A pallet stacker's two mast uprights need joining halfway up, and the same part anchors the lift chains. The uprights' front faces lie in one plane, each 40 mm wide, with outer edges 490 mm apart. An anchor block, 256 mm wide, seats behind that plane from 977 to 1,002 mm above the floor. It has M10 threads 115 mm either side of centre, and an M8 U-bolt passes through it at 34 mm, all at height 989.5. Its chain studs stand at 58.75 mm, and their nuts above and below the block are reached from the front. The chains pull up with 9.6 kN together at worst. The part also holds an M12 × 1 switch at 110 mm right and 925 high, and a housing's back, by M6 screws at 190 mm either side, 920 and 1,105 high. A 4 mm cable crosses it 88 mm right of centre at 1,064. An inner mast slides 3 mm behind the plane. We need 150 a year.

Everything here lies in or against one plane, so a flat plate does the job: 10 mm S355, laser-cut, tapped, and welded to the uprights' front faces. It is 478 mm wide, which leaves a 6 mm step at each edge for the weld.

It stands from 905 to 1,120 mm, enough to take in the switch and all four housing screws. Two slots of 52 × 88 mm open the way for a spanner to the stud nuts. They stop short of the U-bolt and block holes, with 8.5 and 10.5 mm of steel between. A window of 320 × 45 mm above them passes the cable.

The plate stands on edge to the chains' pull. Half of it, 4.8 kN, enters at the block's screw, 124 mm from the weld, and gives 595 N·m. Even across slot and window that is only about 12 MPa of bending in the plate's own plane. The block and housing are screwed on, so both come off for service.

The model, in CadQuery:

```python
"""Mast tie, drawn lying flat: x runs to the right from the centre, y is the height above the floor, and z runs forward from the uprights' front faces."""

import cadquery as cq

SIDES = (-1, 1)
CLEAR = {3: 3.4, 4: 4.5, 5: 5.5, 6: 6.6, 8: 9, 10: 11, 12: 13.5}


def pair(x, *heights):
    return [(side * x, height) for height in heights for side in SIDES]


WAY_R = 8
MAST_HALF = 245
TIE_T, TIE_LOW, TIE_TOP = 10, 905, 1120
STROKE = 800
LOWER_TIE_LOW = 88
LOWER_TIE_H = 50
BLOCK_T = 25
BLOCK_LOW = 977
BLOCK_SCREW_X = 115
U_BOLT_R = 34
BLOCK_Z = BLOCK_LOW + BLOCK_T / 2
LIMIT_SWITCHES = [(140, LOWER_TIE_LOW + 1), (110, LOWER_TIE_LOW + LOWER_TIE_H + STROKE - 13)]  # this plate holds only the second, the high one
TIE_SLOTS = pair(73, 984)
TIE_SLOT = (52, 88)
BACK_SCREWS = pair(190, 920, 1105)


def rounded(size, radius, *spots):
    return (
        cq.Workplane("XY")
        .pushPoints(spots)
        .rect(*size)
        .extrude(TIE_T)
        .edges("|Z")
        .fillet(radius)
    )


def circles(diameter, spots):
    return cq.Workplane("XY").pushPoints(spots).circle(diameter / 2).extrude(TIE_T)


tie = (
    rounded((2 * MAST_HALF - 12, TIE_TOP - TIE_LOW), 8, (0, (TIE_LOW + TIE_TOP) / 2))
    .cut(rounded((320, 45), 20, (0, TIE_TOP - 48)))
    .cut(rounded(TIE_SLOT, WAY_R, *TIE_SLOTS))
    .cut(circles(CLEAR[10], pair(BLOCK_SCREW_X, BLOCK_Z)))
    .cut(circles(CLEAR[8], pair(U_BOLT_R, BLOCK_Z)))
    .cut(circles(12, LIMIT_SWITCHES[1:]))
    .cut(circles(6, BACK_SCREWS))
)

result = tie
```
